This cap closes the end of a sealed box, carries a pump motor and lets its shaft out into pool water. Datum: the motor's face, which is level with the box's end; the shaft points along +z.

The motor weighs 213 g and is Ø35.8, with a Ø13 × 4.5 pilot, two M3 holes 25 apart and a Ø3.175 shaft. Its two M3 × 6 screws go in from the water's side, so they are self-sealing ones, with an O-ring under the head. The box has a 39.2 bore, opened to 42.2 from z −3 outward for a 39 × 2 O-ring, and screw holes at radius 28.5, at 30°, 150° and 270°. Two shaft seals, 10 × 3.5 each, must stay greased and in line.

A guard with a Ø51 hollow sits on top from z 2.5. The propeller's hub begins at z 17. Soft foam lies 31 below the axis and may be dented 1 mm. Pressure is 0.27 bar; torque peaks at 70 mN m. Each cleaner has two pumps, so 60,000 caps a year.

Shaft, seals and O-ring must share one axis, so a single piece locates all three. Glass-filled PBT holds those sizes in water and under screw load. The forces are modest: 0.027 MPa on a 42.2 mm circle pushes inward with 38 N.

A spigot, Ø39 and 6 mm deep, enters the box's bore and carries the O-ring. The ring has (42.2 − 39) / 2 = 1.6 mm for its 2 mm cord, a squeeze of 20%. Inside, the spigot clears the motor by about 0.2 mm and steadies it. The flange is 2.5 mm thick and has three ears for the screws, which also hold the guard. The lower ear presses 0.8 mm into the foam.

The motor's pilot centres in a boss. Above it both seals share one pocket, 9.76 mm wide for a press fit, from z 6 to 13, with grease between them. The boss ends at z 13.5, so 3.5 mm is free under the propeller. The mould parts at the flange, clear of the O-ring's seat.

The part in build123d (millimetres):

```python
"""Motor cap. The motor's face is at z = 0, and its shaft points along z."""

import math
from build123d import *

CLEAR_D = 3.2
UP = (0, 0, 1)
TUBE_D = 47.2
CAP_SCREW_R, CAP_SCREW_ANGLES, CAP_PLATE = 28.5, (30, 150, 270), 2.5
MOTOR_PILOT = (13, 4.5)
MOTOR_HOLES = 25
SEAL, SEAL_Z = (10, 3.5), 6


def pin(at, d, length, way=UP):
    return Solid.make_cylinder(d / 2, length, Plane(at, z_dir=way))


def pair(shape):
    return [shape, shape.mirror(Plane.YZ)]


def turned(profile, at=(0, 0)):
    """A profile (radius, z) turned about an upright axis."""
    return Solid.revolve(Face(Wire.make_polygon([(r, 0, z) for r, z in profile])), 360, Axis.Z).translate((*at, 0))


CAP_SCREWS = [(CAP_SCREW_R * math.cos(math.radians(a)), CAP_SCREW_R * math.sin(math.radians(a))) for a in CAP_SCREW_ANGLES]


def lugs(z, height):
    """Three ears for the screws of motor cap and guard."""
    with BuildPart() as ears:
        with BuildSketch(Plane.XY.offset(z)):
            with PolarLocations(CAP_SCREW_R - 3, 3, CAP_SCREW_ANGLES[0]):
                RectangleRounded(12.6, 6.6, 1.7)
            with Locations(*CAP_SCREWS):
                Circle(CLEAR_D / 2, mode=Mode.SUBTRACT)
        extrude(amount=height)
    return ears.part


boss, seal, tip = MOTOR_PILOT[0] / 2 + 0.05, SEAL[0] / 2, SEAL_Z + 2 * SEAL[1] + 0.5
with BuildPart() as cap:
    add(turned([(18.2, -6), (19, -6), (19.5, -5.3), (19.5, 0), (TUBE_D / 2, 0), (TUBE_D / 2, CAP_PLATE), (boss + 2, CAP_PLATE), (boss + 1.9, SEAL_Z + 0.5), (seal + 2.1, SEAL_Z + 1.5), (seal + 2, tip),
                (seal + 0.4, tip), (seal - 0.12, tip - 0.5), (seal - 0.12, SEAL_Z), (2.2, SEAL_Z), (2.2, MOTOR_PILOT[1] + 0.1), (boss, MOTOR_PILOT[1] + 0.1), (boss, 0), (18.1, 0)]))
    add(lugs(0, CAP_PLATE))
    add(pair(pin((MOTOR_HOLES / 2, 0, 0), CLEAR_D, CAP_PLATE)), mode=Mode.SUBTRACT)

result = cap.part
```
